A small robot arm turns on a servo that points upward, and this part joins the servo's horn to the box that holds the shoulder. Measure from the servo axis, x right, y forward, z up from the horn's top face. The double-arm horn has pilot holes at radii of 4.5, 6.5 and 8.5 mm, and its centre screw, with a 3.8 mm head, is driven from above. Two upright plates, 3 mm thick, stand on the part at x = -9 to -6 and x = 10 to 13, each with two 4 mm wide tabs at y = ±13.5. Two M3 posts at y = ±15.5 pull the box shut. A servo case lies across the middle from z = 5 up, and an arm plate swings past at x = 16. The arm's tilting moment is 0.09 N m. Indoor use; 1,000 a year.

Tabs, posts and horn all meet this part in one plane, so I cut it by laser from 3 mm acrylic. It is 30.4 mm wide, which leaves 0.8 mm to the arm plate.

The sides are 35 mm long, but the ends rise to blunt points 40 mm apart. With straight ends, the post holes would have only 0.4 mm of wall; the points give 2.8 mm. Slots of 3.2 x 4.2 mm take the tabs with 0.2 mm of play for the sheet's thickness.

The horn screws sit at 6.5 mm radius, on a line turned 60° from the x axis. That puts them 11.3 mm apart along the arm, so the tilting moment pulls with about 0.09 / 0.0113 = 8 N. On the x axis itself their heads would run into the upright plate at x = -6. The heads stand 1.7 mm high, just under the servo case. A 5 mm centre hole passes the horn's own screw.

The model, in CadQuery:

```python
"""Turret floor."""

import cadquery as cq

T = 3  # clear acrylic
TAB = 4
TAB_PLAY = 0.2
M3_HOLE = 3.2
M2_HOLE = 2.2
CORNER_R = 1.5
LINK_POST = 40
HORN_TOP = 15
HORN_HOLES = (4.5, 6.5, 8.5, 10.5, 12.5, 14.5)
HORN_NEAR = HORN_HOLES[1]
HORN_ACCESS = 5  # for the centre screw
TURRET_W, TURRET_L, TURRET_APEX, BOX_POST_AT = 30.4, 35, 20, 15.5
TURRET_TAB_Y, LINK_X, PIVOT_PLATE_X = 13.5, -4, 10
SERVO_PLATE_X = LINK_X - LINK_POST / 2 + HORN_TOP
BASE_HORN_ANGLE = 60


def horn_holes(radius, angle):
    return (
        cq.Workplane("XY")
        .circle(HORN_ACCESS / 2)
        .extrude(T)
        .polarArray(radius, angle, 360, 2)
        .circle(M2_HOLE / 2)
        .extrude(T)
    )


def turret_floor():
    """The floor: slots for the two upright plates, holes for the two posts."""
    x, y = TURRET_W / 2, TURRET_L / 2
    slots = [
        (plate_x + T / 2, tab_y)
        for plate_x in (SERVO_PLATE_X, PIVOT_PLATE_X)
        for tab_y in (-TURRET_TAB_Y, TURRET_TAB_Y)
    ]
    return (
        cq.Workplane("XY")
        .polyline([(x, -y), (x, y), (0, TURRET_APEX), (-x, y), (-x, -y), (0, -TURRET_APEX)])
        .close()
        .extrude(T)
        .edges("|Z")
        .fillet(CORNER_R)
        .pushPoints(slots)
        .rect(T + TAB_PLAY, TAB + TAB_PLAY)
        .cutThruAll()
        .pushPoints([(0, -BOX_POST_AT), (0, BOX_POST_AT)])
        .circle(M3_HOLE / 2)
        .cutThruAll()
    )


result = turret_floor().cut(horn_holes(HORN_NEAR, BASE_HORN_ANGLE))
```
